- Job: the bearing block of a rocker that lets a small robot's drive wheel and castor follow the floor. Datum: the middle of the pivot axis.
- Pivot: an 8 mm shoulder screw in two flanged bronze bushes, 12 mm outside, with a 14 mm shank and a flange 16 mm across and 2 mm thick.
- Fork round it: inner faces 45.6 mm apart, its floor 24 mm below the axis.
- Above it: the flat underside of a 4 mm steel arm, 16 mm over the axis. The arm has four countersunk M4 holes, 26 mm apart along the axis and 20 mm across.
- Motion: 5 degrees each way, slow. End play about 0.5 mm.
- Load: take 300 N on the outboard bush.
- Dry, indoors. 200 a year.

The fork sets the length: 45.6 mm less two 2 mm flanges and 0.6 mm of play leaves 41 mm. Square aluminium bar, 30 by 30 mm, needs only facing, boring and tapping, so I mill it from that.

One 12 mm bore runs right through and is reamed in a single pass, so both bushes lie in line. Chamfers of 0.5 mm at its ends lead them in. 300 N on 8 by 14 mm of bush is 2.7 MPa, which is light for bronze.

The top lies 16 mm over the axis and the bottom 14 mm under it, 10 mm clear of the fork's floor. The four M4 threads are 8 mm deep, as far as a 12 mm screw reaches through the arm. Their drill runs on to 10.8 mm beside the bore and still leaves almost 4 mm of metal.

CAD program (CadQuery, mm):

```python
"""Pivot hub. A block under the rocker's steel arm, on the line from tyre to castor, so that both its bushes bear."""

import cadquery as cq

PITCH = {2.5: 0.45, 3: 0.5, 4: 0.7, 5: 0.8, 6: 1}
PIVOT_Z = 52
PIVOT_HUB = (41, 30, 30)
PIVOT_HOLES = (26, 20)
BUSH_D = 12
CASTOR_H = 68

top = CASTOR_H - PIVOT_Z
part = (
    cq.Workplane("XY", origin=(0, 0, top - PIVOT_HUB[2]))
    .box(*PIVOT_HUB, centered=(True, True, False))
    .faces(">X").workplane(origin=(0, 0, 0))
    .hole(BUSH_D)
    .faces("<X or >X").edges("%CIRCLE").chamfer(0.5)
)

# Tapped holes, at their major diameter. The drill runs on past the thread.
size, length = 4, 8
result = (
    part.faces(">Z").workplane(origin=(0, 0, 0))
    .rarray(*PIVOT_HOLES, 2, 2).hole(size, length)
    .rarray(*PIVOT_HOLES, 2, 2).hole(size - PITCH[size], length + 4 * PITCH[size])
)
```
